Design the back half of a 0.45 kg handheld instrument's case; 8,000 a year. Datum: centre of the seam, x right, y to the ports, z out of the screen. Back face: z −21.

- Front half: outline corners, mirrored (81, 21.5), (88, 27), (88, 35.5), (72, 54.5), (58.5, 49); lip 1 mm deep; M2.5 x 20 screws at (±80, ±31), threads z 0 to 4.
- Top wall: port openings 47 wide at x ±32.5, to z −14; lamp window 8.6 wide at x 0, to z −9.5; anchors of the port flaps at x ±63, z 0, with necks 2.4 (x) x 6 (z).
- Port panel inside the top wall: 120 (x) x 32 (z), centred on x 0, z 0, from y 44.4 to 46.4; both halves trap it.
- Lithium cell 90 x 45 x 7.5 at (−5, −17), never squeezed.
- Pull-out unit: 34.2 (x) x 18.4 x 16.2, outer face x 86, centre z −10.5; sprung bumps 0.8 high on both y sides at x 56.5.
- Stand: axis y 21, z −19.1; pivots 5 mm, x ±18 to ±22; ears 4 mm at x ±24; opens 70°, where the ears' tails, 7.5 mm long, stop against the case; flat spring over the pivots, held by 2.2 x 6.5 tapping screws at x ±6.5.
- Strap wires 1.6 mm at (−75.9, ±43.6), ending z −14; 50 N each.
- Soft grip in the left wall: 38 (y), centred on y 0, z −16 to 8; its flange, 1.2 mm wider all round, is held between the wall and x −76.
- Soft bumpers 1.5 mm thick, moulded round the corners.

It must survive 1 m drops, dust and drizzle.

The lithium cell calls for a flame-retardant plastic and the drops for a tough one, so this is PC-ABS V0, injection moulded with 2 mm walls.

Openings in the side walls are widest at the seam, so the core forms them without slides. Only the pull-out unit's pocket needs one. The pocket has 0.15 mm of play on each side at its inner end and widens outward, so that the slide can draw. Its bumps catch in slots sunk from the back, which the mould's main pull can form.

Those slots, the wells for the stand's ears and the pivot cradles all have closed housings inside, so dirt can't pass into the case.

Screw heads sit at z −16: from there a 20 mm screw reaches z 4, the full thread. The seam's rebate is 1.2 mm deep for the 1 mm lip. A 5 mm high fence leaves about 0.5 mm round the cell.

The strap wires turn in 2.2 mm holes in bosses joined to the side wall. Funnels 5.2 mm wide lead them in as the case closes.

The part in build123d (millimetres):

```python
"""Rear shell."""

import functools
import math
from build123d import *

CUT = Mode.SUBTRACT
FRONT, REAR = 1, -1
QUARTER = [(81, 21.5, 5), (88, 27, 6), (88, 35.5, 6), (72, 54.5, 7), (58.5, 49, 12)]  # x, y, radius
TOP = QUARTER[-1][1]
HALF, WALL, EDGE, DRAFT, SHUT_OFF = 21, 2, 4.5, 2, 3
CROWN_Y, CROWN_R = 40, 24  # both faces fall away toward the corner bumpers
INSIDE = HALF - WALL
ROOT = INSIDE + 0.5
RIB, LIP, BOSS, PILOT = 1.5, 1, 5, 1.75
CASE_SCREWS = [(x, y) for x in (-80, 80) for y in (-31, 31)]
SCREW_SEAT = -16
CORNER, CORNER_ANGLE = (79, 46.2), 40
LOOP_PIVOT = 4
LOOP_SEAT = 6.2
LOOP_WIRE = 1.6
GRIP = (38, -16, 8)  # length, z from, z to
GRIP_BACK, GRIP_FLANGE = -76, 1.2
BAY_X, BAY = 32.5, (47, -14, 14)
ANCHOR_X = 63
ANCHOR_NECK = (2.4, 6)
LAMP_WINDOW = (8.6, -9.5, 9.5)
PANEL = (120, 32)
PANEL_BACK = 44.4
PANEL_FACE = 46.4
BATTERY_AT = (-5, -17)
BATTERY = (90, 45, 7.5)
REMOTE_AT = (86, 0, -10.5)
REMOTE = (34.2, 16.2, 9.2)
ARM_WIDTH = 9
DETENT_X = -29.5
DETENT_L = 2.4
DETENT_SLOT = (3.2, 2.6)
DETENT_SLOTS = [(REMOTE_AT[0] + DETENT_X + (DETENT_L - DETENT_SLOT[0]) / 2 - 0.1, s * (REMOTE[2] + 1.1)) for s in (-1, 1)]
SWING = 70
HINGE_Y, HINGE_Z, EARS, EAR_T, KNUCKLE, TAIL = 21, -19.1, (-24, 24), 4, 3, 7.5
TRUNNION_D = 5
TRUNNION_L = 4
TRUNNION_X = EARS[1] - EAR_T / 2 - TRUNNION_L
SPRING_SCREWS = (-6.5, 6.5)
STAND_TOP = 62
HINGE = Pos(0, HINGE_Y, HINGE_Z)


def level(z):
    return Plane.XY.offset(z)


def wall(x, y, angle):
    """The plane at x, y that faces out of the case at that angle; its own y is the case's z."""
    return Plane(Pos(x, y) * Rot(0, 0, angle + 90) * Rot(90, 0, 0))


def corner(sx, sy):
    return wall(sx * CORNER[0], sy * CORNER[1], sy * (90 - sx * (90 - CORNER_ANGLE)))


def grown(size, by):
    return size[0] + 2 * by, size[1] + 2 * by


def rounded(corners, grow=0):
    """A polygon through corners (x, y, radius), run anticlockwise."""
    if sum(a[0] * b[1] - a[1] * b[0] for a, b in zip(corners, corners[1:] + corners[:1])) < 0:
        corners = corners[::-1]
    with BuildSketch() as sketch:
        with BuildLine():
            FilletPolyline(*[c[:2] for c in corners], radius=[c[2] for c in corners], close=True)
        make_face()
        if grow:
            offset(amount=grow, kind=Kind.INTERSECTION)
    return sketch.sketch


def window(width, z0, z1, r=2, grow=0):
    """An opening across the seam, where it is widest."""
    lean = math.tan(math.radians(SHUT_OFF))
    right = [(width / 2 + z0 * lean, z0, r), (width / 2, 0, 0), (width / 2 - z1 * lean, z1, r)]
    return rounded(right + [(-x, z, r) for x, z, r in right[::-1]], grow)


@functools.cache
def plan(grow=0):
    upper = QUARTER + [(-x, y, r) for x, y, r in QUARTER[::-1]]
    return rounded(upper + [(-x, -y, r) for x, y, r in upper], grow)


def fence(outline, z0, z1, thick=RIB, draft=1):
    """A drafted rib round the inside of an outline, from its root at z0 to z1."""
    way = (0, 0, 1 if z1 > z0 else -1)
    with BuildPart() as rib:
        with BuildSketch(level(z0)):
            add(outline)
        extrude(amount=abs(z1 - z0), dir=way, taper=draft)
        with BuildSketch(level(z1)):
            add(outline)
            offset(amount=-thick, kind=Kind.INTERSECTION)
        extrude(amount=-abs(z1 - z0), dir=way, taper=draft, mode=CUT)
    return rib.part


def oblong(centre, size, r):
    with BuildSketch() as sketch:
        with Locations(centre):
            RectangleRounded(*size[:2], r)
    return sketch.sketch


def bosses(spots, z0, z1, d=BOSS, hole=PILOT, floor=0.1):
    """Round bosses from z0 to z1, cored down to a floor over z0; here they take the strap wires."""
    way = 1 if z1 > z0 else -1
    with BuildPart() as posts:
        with BuildSketch(level(z0)), Locations(*spots):
            Circle(d / 2)
        extrude(amount=z1 - z0, taper=0.5)
        with BuildSketch(level(z1)), Locations(*spots):
            Circle(hole / 2)
        extrude(amount=z0 - z1 + way * floor, taper=0.5, mode=CUT)
    return posts.part


@functools.cache
def hull(grow=0, side=FRONT):
    """One half of the case as a solid, grown or shrunk all over."""
    if side == REAR:
        return hull(grow).mirror(Plane.XY)
    with BuildPart() as body:
        extrude(plan(grow), amount=HALF + grow + 1, taper=DRAFT)
        with BuildSketch(Plane.YZ), Locations((0, HALF - CROWN_R)):
            SlotCenterToCenter(2 * CROWN_Y, 2 * (CROWN_R + grow))
        extrude(amount=100, both=True, mode=Mode.INTERSECT)
        flanks = body.faces().filter_by(lambda f: abs(f.normal_at().Z) < 0.1)
        fillet([e for e in flanks.edges() if min(v.Z for v in e.vertices()) > 5], EDGE + grow)
    return body.part


@functools.cache
def notches():
    """Openings in the side walls: port bays, lamp, flap anchors, grip and strap pockets."""
    with BuildPart() as cuts:
        with BuildSketch(wall(0, PANEL_FACE - 0.5, 90)):
            add(window(*LAMP_WINDOW, r=3.6))
            with Locations((-BAY_X, 0), (BAY_X, 0)):
                add(window(*BAY))
            with Locations((-ANCHOR_X, 0), (ANCHOR_X, 0)):
                add(window(ANCHOR_NECK[0] + 0.4, -ANCHOR_NECK[1] / 2 - 0.1, ANCHOR_NECK[1] / 2 + 0.1, r=0.3))
        with BuildSketch(wall(GRIP_BACK - 1.5, 0, 180)):
            add(window(*GRIP, r=3))
        with BuildSketch(corner(-1, 1).offset(-2.6), corner(-1, -1).offset(-2.6)):
            add(window(6, -6, 6, r=0.5))
        extrude(amount=60)
    return cuts.part


@functools.cache
def bowl(side=FRONT):
    """What both shells have: wall, ribs that trap the port panel, and closed pockets for the grip and the strap loops."""
    if side == REAR:
        return bowl().mirror(Plane.XY)
    with BuildPart() as part:
        # Slotted ribs
        with BuildSketch(level(HALF)), Locations(*[(x, TOP - 3.5) for x in (-59, -5.4, 57.3)]):
            Rectangle(1.6, 8)
        extrude(amount=-11, taper=0.5)
        with BuildSketch(level(PANEL[1] / 2 + 0.1)), Locations((0, PANEL_BACK + 4.9)):
            Rectangle(PANEL[0] + 2, 10)
        extrude(amount=-7, taper=-0.5, mode=CUT)
        for sy in (-1, 1):
            place = corner(-1, sy).location * Rot(-90, 0, 0)
            add(place * fence(oblong((0, 3.5), (12.5, 14), 2.5), HALF, 0, 1.7))
            add(place * bosses([(0, LOOP_PIVOT)], HALF, LOOP_SEAT, 6.6, LOOP_WIRE + 0.6))
        add(fence(oblong((GRIP_BACK - 4.6, 0), (12, GRIP[0] + 2 * GRIP_FLANGE + 3.6), 2), HALF, 0, 1.4, 0.5))
        add(hull(-WALL / 2), mode=Mode.INTERSECT)
        add(hull() - hull(-WALL))
    return part.part


def tail_edge(swing, along):
    """A point (y, z from the hinge) on the edge of an ear that meets the end of its well, with the stand swung out so far."""
    return tuple(Vector(along, KNUCKLE).rotate(Axis.Z, 89 - SWING + swing))[:2]


def wedge(start, z):
    """Where a line through start, sloping as the folded ear does, comes down to z."""
    return start[0] - (start[1] - z) / math.tan(math.radians(89 - SWING)), z


def at_ears(profile, width, z):
    """Two drafted fins of that profile about the hinge, from z inward."""
    with BuildPart() as fins:
        with BuildSketch(Plane.YZ):
            add(profile)
        extrude(amount=STAND_TOP / 2, both=True)
        with BuildSketch(level(z)), Locations(*[(x, 0) for x in EARS]):
            Rectangle(width, 60)
        extrude(amount=16, taper=0.5, mode=Mode.INTERSECT)
    return fins.part


def well(grow=0):
    mouth, knee, depth = -HALF - 0.2 - HINGE_Z, tail_edge(SWING, 2.5), TAIL + 1
    return rounded([(*wedge(knee, mouth), 0), (*knee, 0), (*tail_edge(SWING, depth), 0), (depth, depth, 0), (depth + 0.2, mouth, 0)], grow)


@functools.cache
def rear_recesses():
    """Screw holes; blind wells, cradles and pilot holes for the stand; blind slots for the remote's detents"""
    with BuildPart() as cuts:
        with BuildSketch(level(-HALF - 0.2)), Locations(*CASE_SCREWS):
            Circle(2.9)
        extrude(amount=SCREW_SEAT + HALF + 0.2, taper=1)
        with BuildSketch(level(SCREW_SEAT)), Locations(*CASE_SCREWS):
            Circle(1.6)
        extrude(amount=-SCREW_SEAT, taper=0.5)
        add(HINGE * at_ears(well(), EAR_T + 0.5, -HALF - 0.2 - HINGE_Z))
        with BuildSketch(*[Plane.YZ.offset(s * (TRUNNION_X + TRUNNION_L / 2)) for s in (-1, 1)]), Locations((HINGE_Y, HINGE_Z)):
            Circle(TRUNNION_D / 2 + 0.1)
            Trapezoid(TRUNNION_D + 0.3, 2.6, 89, align=(Align.CENTER, Align.MAX))
        extrude(amount=TRUNNION_L / 2 + 0.3, both=True)
        with BuildSketch(level(-HALF - 0.2)), Locations(*[(x, HINGE_Y) for x in SPRING_SCREWS]):
            Circle(PILOT / 2)
        extrude(amount=7, taper=0.5)
        with BuildSketch(level(-HALF - 0.2)), Locations(*DETENT_SLOTS):
            Rectangle(*DETENT_SLOT)
        extrude(amount=HALF + REMOTE_AT[2] + ARM_WIDTH / 2 + 0.8, taper=0.5)
    return cuts.part


@functools.cache
def remote_pocket():
    """The room that the remote slides into"""
    length, height, half = REMOTE
    with BuildPart() as cut:
        with BuildSketch(Plane.YZ.offset(REMOTE_AT[0] - length)), Locations(REMOTE_AT[1:]):
            RectangleRounded(2 * half + 0.3, height + 0.3, 0.5)
        extrude(amount=80, taper=-0.5)
    return cut.part


length, height, half = REMOTE
end = REMOTE_AT[0] - length - 1.6
with BuildPart() as shell:
    # Housing of the remote's pocket
    with BuildSketch(level(-ROOT)), Locations((end + 20, 0)):
        RectangleRounded(40, 2 * half + 4, 1.5)
    extrude(amount=ROOT + REMOTE_AT[2] + height / 2 + 1.9, taper=0.5)
    with BuildSketch(level(-ROOT)), Locations(*DETENT_SLOTS):
        Rectangle(*grown(DETENT_SLOT, 1.6))
    extrude(amount=ROOT + REMOTE_AT[2] + ARM_WIDTH / 2 + 2.2, taper=0.5)
    add(hull(-WALL / 2, REAR), mode=Mode.INTERSECT)
    add(bowl(REAR))
    # Rebate of the seam, screw towers and battery fence
    extrude(plan(-WALL / 2 + 0.05) - plan(-WALL - 0.1), amount=-LIP - 0.2, mode=CUT)
    with BuildSketch(level(-ROOT)), Locations(*CASE_SCREWS):
        Circle(4.3)
    extrude(amount=ROOT + SCREW_SEAT + WALL, taper=1)
    with BuildSketch(level(SCREW_SEAT)), Locations(*CASE_SCREWS):
        Circle(3.2)
    extrude(amount=-SCREW_SEAT, taper=0.5)
    add(fence(oblong(BATTERY_AT, grown(BATTERY, RIB + 0.5), 2), -ROOT, -INSIDE + 5))
    # Housings of the wells and cradles, and bosses for the hinge spring
    add(HINGE * at_ears(well(1.8), EAR_T + 4.1, -ROOT - HINGE_Z))
    with BuildSketch(level(-ROOT)), Locations(*[(s * (TRUNNION_X + 1), HINGE_Y) for s in (-1, 1)]):
        RectangleRounded(6, TRUNNION_D + 3.4, 1)
    extrude(amount=ROOT + HINGE_Z + TRUNNION_D / 2 + 1.7, taper=1)
    with BuildSketch(level(-ROOT)), Locations(*[(x, HINGE_Y) for x in SPRING_SCREWS]):
        Circle(BOSS / 2)
    extrude(amount=6.5, taper=0.5)
    # Funnels lead the strap loops' ends in as the case closes
    with Locations(*[Pos(corner(-1, sy).offset(-LOOP_PIVOT).origin) * Pos(0, 0, -LOOP_SEAT) for sy in (-1, 1)]):
        Cone(LOOP_WIRE / 2, 2.6, 1.8, align=(Align.CENTER, Align.CENTER, Align.MAX), mode=CUT)
    add(notches(), mode=CUT)
    add(rear_recesses(), mode=CUT)
    add(remote_pocket(), mode=CUT)

result = shell.part
```
